Three posts per vacuum furnace, 120 a year, hold its hot base plate off a water-cooled plate and should each leak no more than 35 W with the hot side at 750 °C and the cold side at 50 °C. From the cold plate's front face, the hot plate begins 26.4 mm forward and has a through M3 thread 5 mm long; the cold plate is 7 mm thick with a 3.2 mm hole, and behind it lie a disc spring 0.5 mm high as pressed and an M3 nut 2.4 mm high. Each post carries about 25 N along its axis and 2.5 N across it, and the spring pulls on its rear end with 130 N.

At 750 °C the manganese in stainless steel evaporates into the vacuum, so the post is molybdenum, although that conducts heat well. The shape has to hold the heat back.

A plain 5 mm post would pass about 62 W. Turned down to 3 mm over 16.4 mm of its length, its resistance is 16.4/(0.12 × 7.07) + 10/(0.12 × 19.6) = 23.6 K/W, which passes 30 W. In the waist, 2.5 N across gives only about 8 MPa of bending.

The ends stay 5 mm wide, 3 mm long at the hot plate and 7 mm at the cold one, as shoulders to seat on. A 2 mm cross hole in the longer end takes a pin for turning the post.

Both M3 ends start with a 2.3 mm relief, 1.5 mm long, so the shoulders seat fully. At the rear the spring loads it with 130 N / 4.15 mm² = 31 MPa. The rear end is 11 mm long and stands 1.1 mm out of the nut.

The model, in CadQuery:

```python
"""Post."""

import cadquery as cq

MOUTH_Z = 326
SHROUD_L = 190
REAR_Z = MOUTH_Z - SHROUD_L
REAR_T = 5
BOSS_H = 2
JACKET_Z = REAR_Z + REAR_T
LIP_Z = MOUTH_Z - 2
CRUCIBLE_WALL = 1
SEAT_Z = LIP_Z - CRUCIBLE_WALL
CAN_FOIL = 0.2
SEAT_T = 0.5
STACK_PLAY = 1.5
END_SPACER = 6
SHORT_SPACER = 3
RINGS = 5
RING_PITCH = 31
RING_T = 1
BASE_SHIELDS = 3
BASE_T = 5
POST_D, POST_WAIST, POST_HEAD, POST_FOOT, POST_TOMMY = 5, 3, 3, 7, 2
POST_THREAD, POST_END, POST_RELIEF_D, POST_RELIEF = 3, 11, 2.3, 1.5
CAN_TOP = SEAT_Z - SEAT_T
TOP_RING_Z = CAN_TOP - STACK_PLAY - END_SPACER - RING_T
RING_ZS = [TOP_RING_Z - i * RING_PITCH for i in range(RINGS)]
BASE_SHIELD_ZS = [RING_ZS[-1] - END_SPACER - CAN_FOIL - i * (SHORT_SPACER + CAN_FOIL) for i in range(BASE_SHIELDS)]
BASE_TOP = BASE_SHIELD_ZS[-1] - SHORT_SPACER
BASE_Z = BASE_TOP - BASE_T
POST_Z = JACKET_Z + BOSS_H
POST_L = BASE_Z - POST_Z

post = (
    cq.Workplane("XY", origin=(0, 0, -POST_END))
    .circle(POST_THREAD / 2).extrude(POST_END - POST_RELIEF)
    .faces(">Z").workplane().circle(POST_RELIEF_D / 2).extrude(POST_RELIEF)
    .faces(">Z").workplane().circle(POST_D / 2).extrude(POST_FOOT)
    # the waist holds back the furnace's heat
    .faces(">Z").workplane().circle(POST_WAIST / 2).extrude(POST_L - POST_FOOT - POST_HEAD)
    .faces(">Z").workplane().circle(POST_D / 2).extrude(POST_HEAD)
    .faces(">Z").workplane().circle(POST_RELIEF_D / 2).extrude(POST_RELIEF)
    .faces(">Z").workplane().circle(POST_THREAD / 2).extrude(BASE_T - POST_RELIEF)
)
tommy = cq.Workplane("YZ", origin=(0, 0, POST_FOOT / 2)).circle(POST_TOMMY / 2).extrude(POST_D, both=True)

result = post.cut(tommy)
```
